This housing joins two opposed G3/8 pipes, faces at most 80 mm apart, in a compressed-air filter regulator; inlet air drops to a bowl and returns up a central valve. In mm from the pipe axis, its vertical axis takes a bracket plate at +25, an M36 × 1.5 bonnet seated at +23.5, a Ø34 diaphragm at +10.6 whose hub stops at +8.5, a Ø7 stem seal at +7.4, a Ø15 valve face shutting at −8.5, an M22 × 1.5 air guide seated at −22.5, a bowl O-ring in a Ø52.2 bore at −18.3, and four latched Ø58.6 guard lugs that turn 45° and hang at −28.5; a Ø3.6 feedback tube stands at +7.5, 9.5 toward the outlet, and an R1/4 gauge goes front or back. It holds wet air at 1.0 MPa (1.5 at proof), 0 to 60 °C; make 100,000 a year.

Bowl, valve and diaphragm share one axis, so the body is a column with a pipe block on each side, 72 mm across. It is die-cast in A380 aluminium, which forms the outside and the pockets. Seats and threads are then cut, and the body is powder coated with both masked.

Inlet air falls through a cored ring-shaped pocket round the valve, Ø26 to 36.5 mm at its mouth, with 2° of draft. On the outlet side the pocket stops at −10 mm, below the outlet and the gauge hole. The valve closes on a raised land, Ø12 to 13 mm, and a Ø8 mm passage leads from there to the outlet.

One cross hole, 15 mm toward the outlet, makes both G1/4 tappings.

At proof the air pulls the guard down with 2,140 mm² × 1.5 MPa = 3.2 kN. A lip 4 mm high carries the lugs, and its 30° lead-in centres them.

The model, in build123d:

```python
"""Body."""

from math import radians, tan
from build123d import *

DRAFT, DEEP_DRAFT, CAST_DRAFT = 0.6, 0.7, 2  # degrees: on mouldings, inside bowl and guard, on die cores
TAPER, DEEP_TAPER, CAST_TAPER = (2 * tan(radians(a)) for a in (DRAFT, DEEP_DRAFT, CAST_DRAFT))  # of a diameter, over 1 mm
PLAY = 0.3  # between mouldings
PORT_SPAN = 72
BLOCK, BLOCK_R = 27, 0.8
PANEL_X, PANEL = 30.5, (4.5, 18)  # shallow panels on the blocks' sides
BODY_D, BODY_TOP = 42, 25
SKIRT_D, SKIRT_TOP, SKIRT_END = 63, -12.5, -32.5
PORT_D, PORT_DRILL, PORT_MOUTH = 16.66, 15, 17  # ISO 228 G3/8
SPOT_D, SPOT_DEEP = 23, 0.3  # ISO 1179-1 seat for a fitting's seal
TAP_D, TAP_DRILL, TAP_MOUTH = 13.16, 11.8, 14  # gauge tappings, ISO 228 G1/4
GAUGE_X, TAP_SPAN, TAP_BOSS = 15, 46, 22
PIPE_DEPTH = 13
PORT_DRILLED, WAY_D = (18.5, 16.2), 8  # the inlet opens into the pocket; a way joins throat and outlet
FEEDBACK_D, FEEDBACK_X = 3.5, 9.5  # reamed for the tube that leads outlet air under the diaphragm
BONNET_THREAD, BONNET_CORE, BONNET_DEPTH = 36, 34.4, 10.5  # M36 x 1.5
BONNET_SEAT, BONNET_SUNK = 37.5, 1.5  # the bonnet is tightened down on this step
LEDGE, CHAMBER_D, CHAMBER_FLOOR = 10.6, 30, 7.5  # under the diaphragm
STOP_D, STOP_TOP, STEM_BORE = 11, 8.5, 7  # stops the diaphragm and guides the stem
CHAMBER = [(CHAMBER_D, LEDGE), (CHAMBER_D - 1, CHAMBER_FLOOR, 1), (STOP_D + 1, CHAMBER_FLOOR, 0.8), (STOP_D, STOP_TOP)]
THROAT, THROAT_TOP, SEAT, SEAT_D = 12, 1.9, -8.5, 13
STEM_LEAD = [(8, 3.1), (STEM_BORE, 4.8)]  # leads the stem's O-ring into its bore
VALVE_D = 20.5
VALVE_ROOF = -7.5
BOSS_D, BOSS_END, GUIDE_THREAD, GUIDE_DEPTH = 26, -22.5, 22, 10.5  # M22 x 1.5 for the air guide
CEILING, RECESS_H = -15.5, 4.5  # over the bowl
POCKET_D, POCKET_LOW, POCKET_TOP = 36.5, -10, 5  # inlet air round the valve
SEAL_BORE, SEAL_MOUTH, SEAL_LEAD = 52.2, 53.4, 2
LIP_D, LIP_H, LIP_EDGE = 54.6, 4, 0.4
LEAD_W, LEAD_H = 1, 1.7  # 30 degree lead-ins on lips and lugs
GROOVE_D = 59
GROOVE_W = 6.5
LUG_D = 58.6
WIDE_LUG = (-5.5, 17)
NARROW_LUG = (-3.7, 14.5)
LIP_TOP = SKIRT_END + LIP_H
GROOVE_TOP = LIP_TOP + GROOVE_W
CUT = Mode.SUBTRACT


def turned(*corners, arc=360, mode=Mode.ADD):
    """Revolves a half section about z; a corner is (diameter, z) or (diameter, z, radius). An arc is centred on +x."""
    with BuildSketch(Plane.XZ.rotated((0, 0, -arc / 2))) as half:
        Polygon(*[(d / 2, z) for d, z, *_ in corners], align=None)
        for d, z, radius in (c for c in corners if len(c) == 3):
            fillet(half.vertices().sort_by_distance((d / 2, z))[0], radius)
    return revolve(half.sketch, Axis.Z, arc, mode=mode)


def tube(outside, bore, low, high, **how):
    return turned((bore, low), (outside, low), (outside, high), (bore, high), **how)


PORT_FACES = [Plane((s * PORT_SPAN / 2, 0, 0), z_dir=(s, 0, 0)) for s in (-1, 1)]
PORT_SEATS = [face.offset(-SPOT_DEEP) for face in PORT_FACES]
TAP_FACES = [Plane((GAUGE_X, s * TAP_SPAN / 2, 0), x_dir=(1, 0, 0), z_dir=(0, s, 0)) for s in (-1, 1)]


def body_outside():
    with BuildPart() as body:
        with BuildSketch(Plane.YZ):  # port blocks, drafted from the parting at y = 0
            Trapezoid(BLOCK, BLOCK / 2, 89, rotation=90, align=(Align.CENTER, Align.MIN))
            mirror(about=Plane.YZ)
        extrude(amount=PORT_SPAN / 2, both=True)
        fillet([e for e in body.edges() if abs(e.center().Y) > 1], BLOCK_R)
        with BuildSketch(Plane.XZ.offset(BLOCK / 2), Plane.XZ.offset(-BLOCK / 2)):
            with GridLocations(2 * PANEL_X, 0, 2, 1):
                RectangleRounded(*PANEL, 1)
        extrude(amount=0.3, both=True, mode=CUT)
        with BuildSketch(Plane.XZ):  # gauge bosses, on webs down to the skirt
            with Locations((GAUGE_X, 0)):
                Circle(TAP_BOSS / 2)
                Trapezoid(TAP_BOSS, 1 - SKIRT_TOP, 70, rotation=180, align=(Align.CENTER, Align.MIN))
        extrude(amount=TAP_SPAN / 2, both=True, taper=1)
        turned((0, SKIRT_END), (SKIRT_D, SKIRT_END), (SKIRT_D, SKIRT_TOP, 1), (BODY_D, SKIRT_TOP + 0.5, 1), (BODY_D, BODY_TOP, 0.6), (0, BODY_TOP))
    return body.part


def lug_outline(gap=0):
    """The bayonet's two wide and two narrow lugs, as they stand in their entries."""
    with BuildSketch() as outline:
        for angle, (left, right) in ((-90, WIDE_LUG), (0, NARROW_LUG)):
            with PolarLocations(SKIRT_D / 4, 2, angle), Locations((0, (left + right) / 2)):
                Rectangle(SKIRT_D / 2, right - left + 2 * gap)
        Circle(LUG_D / 2 + gap, mode=Mode.INTERSECT)
    return outline.sketch


def body_pockets():
    """Cored from below: the air pocket round the valve, and the bayonet's entries. The front one also takes the latch."""
    with BuildPart() as pockets:
        with BuildSketch(Plane.XY.offset(SKIRT_END)):
            add(lug_outline(PLAY))
        extrude(amount=LIP_H + 1, taper=CAST_DRAFT)
        for z, gap in ((SKIRT_END, LEAD_W), (SKIRT_END + LEAD_H, 0)):  # flared mouths
            with BuildSketch(Plane.XY.offset(z)):
                add(lug_outline(gap))
        loft()
        tube(LIP_D - 4, 0, SKIRT_END, 0, mode=CUT)
        rise = CAST_TAPER * (POCKET_TOP - CEILING)
        turned((BOSS_D, CEILING), (POCKET_D, CEILING), (POCKET_D - rise, POCKET_TOP, 1.5), (BOSS_D + rise, POCKET_TOP, 1.5))
        with BuildSketch(Plane.XZ) as bridge:  # the outlet side stays shallow, under the outlet and the tappings
            Polygon((5.5, POCKET_LOW), (BODY_D, POCKET_LOW), (BODY_D, LEDGE), (4.5, LEDGE), align=None)
            fillet(bridge.vertices(), 1.5)
        extrude(amount=BODY_D, both=True, mode=CUT)
        with BuildSketch(Plane.XY.offset(CEILING)):  # lightens the port blocks and the gauge bosses
            Rectangle(SKIRT_D, BLOCK - 5)
            Circle(SEAL_BORE / 2 - 1, mode=Mode.INTERSECT)
            Circle((BOSS_D + POCKET_D) / 4, mode=CUT)
        extrude(amount=RECESS_H, taper=CAST_DRAFT)
        with BuildSketch(Pos(GAUGE_X, 0, CEILING)):
            with GridLocations(0, BLOCK + 2, 1, 2):
                Circle(4)
        extrude(amount=RECESS_H + 0.5, taper=CAST_DRAFT)
    return pockets.part


def pipe_port(thread, drill, mouth, drilled):
    return turned((0, 0), (mouth, 0), (thread, (thread - mouth) / 2), (thread, -PIPE_DEPTH), (drill, -PIPE_DEPTH),
                  (drill, -drilled), (0, -drilled - 0.3 * drill), mode=Mode.PRIVATE)


with BuildPart() as body:
    add(body_outside())
    # bayonet, bowl seal, valve chamber, seat and throat
    turned((0, SKIRT_END), (LIP_D + 2 * LEAD_W, SKIRT_END), (LIP_D, SKIRT_END + LEAD_H), (LIP_D, LIP_TOP - LIP_EDGE),
           (LIP_D + 2 * LIP_EDGE, LIP_TOP), (GROOVE_D, LIP_TOP), (GROOVE_D, GROOVE_TOP),
           (SEAL_MOUTH, GROOVE_TOP), (SEAL_BORE, GROOVE_TOP + SEAL_LEAD), (SEAL_BORE, CEILING), (BOSS_D, CEILING), (BOSS_D - 0.6, BOSS_END),
           (GUIDE_THREAD, BOSS_END), (GUIDE_THREAD, BOSS_END + GUIDE_DEPTH), (VALVE_D, BOSS_END + GUIDE_DEPTH), (VALVE_D, VALVE_ROOF),
           (SEAT_D + 1, VALVE_ROOF), (SEAT_D, SEAT), (THROAT, SEAT), (THROAT, THROAT_TOP), *STEM_LEAD, (0, STOP_TOP), mode=CUT)
    add(body_pockets(), mode=CUT)
    # bonnet seat and thread, diaphragm ledge, chamber, stop and stem guide
    turned((0, BODY_TOP), (BONNET_SEAT, BODY_TOP), (BONNET_SEAT, BODY_TOP - BONNET_SUNK), (BONNET_THREAD, BODY_TOP - BONNET_SUNK),
           (BONNET_THREAD, BODY_TOP - BONNET_DEPTH), (BONNET_CORE, BODY_TOP - BONNET_DEPTH),
           (BONNET_CORE, LEDGE), *CHAMBER, (STEM_BORE, STOP_TOP), (STEM_BORE, 0), (0, 0), mode=CUT)
    with Locations(*PORT_FACES):
        Hole(SPOT_D / 2, SPOT_DEEP)
    for seat, drilled in zip(PORT_SEATS, PORT_DRILLED):
        add(seat * pipe_port(PORT_D, PORT_DRILL, PORT_MOUTH, drilled), mode=CUT)
    with Locations(PORT_FACES[1]):
        Hole(WAY_D / 2, PORT_SPAN / 2)
    for face in TAP_FACES:  # drilled right through, across the outlet
        add(face * pipe_port(TAP_D, TAP_DRILL, TAP_MOUTH, TAP_SPAN / 2), mode=CUT)
    with Locations((FEEDBACK_X, 0, CHAMBER_FLOOR)):
        Hole(FEEDBACK_D / 2, CHAMBER_FLOOR)

result = body.part
```
